A toothed belt drives the reducer that turns a robot's base, and this 47-tooth pulley passes up to 2.1 Nm at 3,800 rpm from the belt, 5 mm pitch and 9 mm wide, to the reducer's hollow input. That input ends in a 38 mm round with four M3 threads, 6.5 mm deep, on a 31.5 mm circle; its end face is the datum, and it lies 1 mm inside a 70 mm hole in the cast deck, whose underside is flat round the hole; 52 mm from the axis a boss, up to 22 mm across, hangs 11 mm down from it beside the belt. The belt's centre runs 8.5 mm out from the datum, a tube of 24 mm diameter, which turns slowly with the robot, passes through the middle, and the belt must slide on from the free end; the space is dry, and 2,000 are needed a year.

With 47 teeth the pulley is 73.7 mm across, more than the 70 mm hole in the deck. Teeth that began at the input's end would foul the casting. A 44 mm hub therefore carries the toothed rim out of the hole, and the teeth start 3.5 mm from the datum, 2.5 mm clear of the deck.

The toothed face is 10 mm wide for the 9 mm belt and has no flanges, so the belt slides on. The motor's pulley has to guide it. On this pulley the belt's back runs at a radius of 38.6 mm, and the boss under the deck comes no nearer to the axis than 41 mm, so they clear by 2.4 mm.

A recess 1 mm deep centres the pulley on the 38 mm round, and four M3 x 12 screws through a 7 mm web get 5 mm of thread. The 25 mm bore clears the tube by 0.5 mm all round. The free end is hollowed to 62 mm diameter, which leaves 3.6 mm under the tooth roots and sinks the screw heads. It is turned from 6061 bar, the teeth are milled, and anodising protects them from wear.

CAD program (build123d, mm):

```python
"""J1 pulley."""

import math
from types import SimpleNamespace as Sizes
from build123d import *

CLEARANCE = {2.5: 2.9, 3: 3.4, 4: 4.5, 5: 5.5, 6: 6.6, 8: 9}
BREAK = 0.3  # chamfer on turned edges


def gear_unit(n=12, out_n=8, **sizes):
    """Screws are evenly spaced, with a dowel between two of them at 0 degrees, unless their angles are given."""
    usual = dict(cup="long", proud=2, plate=9, cover=5, rear=sizes["body"], hub=sizes["in_d"], pin=0, out_pin=(sizes["out_pcd"] / 2, 0),
                 angles=[(k + 0.5) * 360 / n for k in range(n)], out_angles=[(k + 0.5) * 360 / out_n for k in range(out_n)])
    return Sizes(**usual | sizes)


J1_GEAR = gear_unit(size=20, tilt=187, od=90, flange=18, pcd=82, body=70, out=15, back=21, end=24, out_d=58, out_pcd=42, out_n=12, out_m=4, bore=25, in_d=38, in_pcd=31.5, ring=None)  # its rollers run on a 70 circle in the flange
J2_GEAR = gear_unit(size=25, tilt=156, od=93, flange=6, pcd=86.5, body=80, out=34, back=8.5, end=11, out_d=64, out_pcd=42, out_n=12, out_m=4, bore=21, in_d=34, in_pcd=27.5, ring=(2, 3.4))
J3_GEAR = gear_unit(size=20, tilt=91, od=82, flange=5, pcd=76, body=70, out=23.5, plate=8, cover=3.5, back=9.5, end=11, out_d=58, out_pcd=42, out_n=12, out_m=4, bore=21, in_d=34, in_pcd=27.5, ring=(2, 3.4))
J4_GEAR = gear_unit(size=17, cup="short", tilt=64, od=74, flange=6, pcd=67.5, n=8, body=60, out=15, plate=7, back=16, end=19, out_d=48, out_pcd=30, out_m=3, bore=19, in_d=31, in_pcd=25, ring=(2, -9.4))
J5_GEAR = gear_unit(size=14, tilt=41, od=54, flange=4, pcd=61, angles=(52, 128, 232, 308), body=52, out=21, plate=5.5, cover=2.5, back=4, end=5.5,
                    out_d=40, out_pcd=25, out_angles=range(-120, 121, 40), out_pin=(12.5, 145), out_m=3, bore=0, in_d=27, hub=15, in_pcd=20.5, ring=(1, 2.5))  # its screws stand on ears, clear of the belt
J6_GEAR = gear_unit(size=14, tilt=41, od=65.5, flange=4, pcd=60, angles=range(0, 360, 60), pin=30, body=42, rear=50, out=11, proud=3, plate=6.5, cover=2, back=14.3, end=16,
                    out_d=34, out_pcd=28, out_angles=(-105, -75, -15, 15, 75, 105), out_pin=(12.5, 157.5), out_m=3, bore=7, in_d=11, in_pcd=0, ring=None)  # its flange is clamped between neck and wrist end
INPUT_SCREWS = 4
INPUT_PILOT = 1
UNIT = {"J1": J1_GEAR, "J2": J2_GEAR, "J3": J3_GEAR, "J4": J4_GEAR, "J5": J5_GEAR, "J6": J6_GEAR}
FRAME_60 = Sizes(side=60, corner=7, flange=5, pcd=70, screws=(45, 135, 225, 315), m=4, pilot=50, brake=26, shaft=14, shoulder=3, tip=16, key=5, key_out=2, end_m=5,
                 plate=4, ears=(12, 74), ear_m=4, pitch=5, belt=9, belt_z=15, teeth=30, face=10, rim=53, rim_t=1, hub=24, cap=22, web=5, socket=(24.5, 5))
FRAME_40 = Sizes(side=40, corner=3, flange=5, pcd=46, screws=(135, 315), m=3, pilot=30, brake=18, shaft=8, shoulder=3, tip=8.5, key=3, key_out=1.2, end_m=3,
                 plate=3, ears=(22, 52), ear_m=3, pitch=3, belt=6, belt_z=7.8, teeth=28, face=6.6, rim=30, rim_t=0.8, hub=14, cap=14, web=2.5, socket=(21, -6))
J5_FRAME = Sizes(**vars(FRAME_40) | dict(teeth=42, rim=43))  # its larger pulley steps up to the 80 to 1 set
MOTOR = {400: Sizes(frame=FRAME_60, stator=60), 200: Sizes(frame=FRAME_60, stator=44), 100: Sizes(frame=FRAME_40, stator=36)}  # by watts
WATTS = {"J1": 400, "J2": 400, "J3": 200, "J4": 100, "J5": 100, "J6": 100}
J1_PULLEY = Sizes(hub=44, longer=4.5, web=7)
BELT_FORM = {5: Sizes(land=0.57, back=1.17, groove=3.2, depth=2.2, tooth=2.06), 3: Sizes(land=0.38, back=0.8, groove=1.9, depth=1.28, tooth=1.15)}  # HTD 5M and 3M
DRIVEN_TEETH = {"J1": 47, "J2": 47, "J3": 45, "J4": 39, "J5": 36, "J6": 36}
FRAME = {joint: MOTOR[watts].frame for joint, watts in WATTS.items()} | {"J5": J5_FRAME}


def pitch_radius(teeth, pitch):
    return teeth * pitch / (2 * math.pi)


def polar(radius, angle):
    return radius * math.cos(math.radians(angle)), radius * math.sin(math.radians(angle))


def bolt_circle(pcd, count, start=0):
    return [polar(pcd / 2, start + 360 * k / count) for k in range(count)]


def level(z):
    return Plane.XY.offset(z)


def chamfered(points):
    """A closed chain of (radius, z) corners; a third number is a corner's chamfer."""
    points, chain = list(dict.fromkeys(points)), []
    for before, (r, z, *size), after in zip(points[-1:] + points, points, points[1:] + points[:1]):
        corner = Vector(r, z)
        chain += [tuple(corner + (Vector(other[:2]) - corner).normalized() * size[0])[:2] for other in (before, after)] if size else [(r, z)]
    return chain


def half_section(points):
    """The face that is revolved about z."""
    return Face(Wire.make_polygon([(r, 0, z) for r, z in chamfered(points)]))


class Turned(BasePartObject):
    """A half section, revolved about z."""

    def __init__(self, points, mode=Mode.ADD):
        super().__init__(Solid.revolve(half_section(points), 360, Axis.Z), mode=mode)


class Drilled(BasePartObject):
    """A plain hole or a through thread, from the plane down."""

    def __init__(self, d, depth):
        super().__init__(Solid.make_cylinder(d / 2, depth + 0.01, level(-depth)), mode=Mode.SUBTRACT)


def input_screws(unit):
    return bolt_circle(unit.in_pcd, INPUT_SCREWS, 45)


def tip_radius(teeth, pitch):
    return pitch_radius(teeth, pitch) - BELT_FORM[pitch].land


def grooves(teeth, pitch, low, high):
    """The HTD grooves of a pulley, one of them on -x."""
    form = BELT_FORM[pitch]
    with BuildPart() as cutters:
        with BuildSketch(level(low)):
            with PolarLocations(tip_radius(teeth, pitch) - form.depth + form.groove, teeth, 180):
                SlotOverall(2 * form.groove, form.groove)
        extrude(amount=high - low)
    return cutters.part


def pulley_web(joint):
    return J1_PULLEY.web if joint == "J1" else FRAME[joint].web


def pulley_bore(joint):
    return UNIT[joint].bore or UNIT[joint].in_pcd - 6.5


def driven_span(joint):
    low = (J1_PULLEY.longer if joint == "J1" else 0) - INPUT_PILOT
    return low, low + FRAME[joint].face


def input_pulley_section(joint):
    """z = 0 on the end of the reducer's input, on which it is piloted."""
    unit, frame, (low, high) = UNIT[joint], FRAME[joint], driven_span(joint)
    tip = tip_radius(DRIVEN_TEETH[joint], frame.pitch)
    dish = max(round(tip - BELT_FORM[frame.pitch].depth - 3.5), unit.in_pcd / 2 + 3.1)
    hub = [(J1_PULLEY.hub / 2, -INPUT_PILOT, BREAK), (J1_PULLEY.hub / 2, low)] if joint == "J1" else []
    return [(pulley_bore(joint) / 2, pulley_web(joint), BREAK), (pulley_bore(joint) / 2, 0), (unit.in_d / 2, 0), (unit.in_d / 2, -INPUT_PILOT, BREAK), *hub, (tip, low), (tip, high), (dish, high, BREAK), (dish, pulley_web(joint))]


joint = "J1"

with BuildPart() as pulley:
    Turned(input_pulley_section(joint))
    add(grooves(DRIVEN_TEETH[joint], FRAME[joint].pitch, *driven_span(joint)), mode=Mode.SUBTRACT)
    with Locations(level(pulley_web(joint))), Locations(*input_screws(UNIT[joint])):
        Drilled(CLEARANCE[3], pulley_web(joint))

result = pulley.part
```
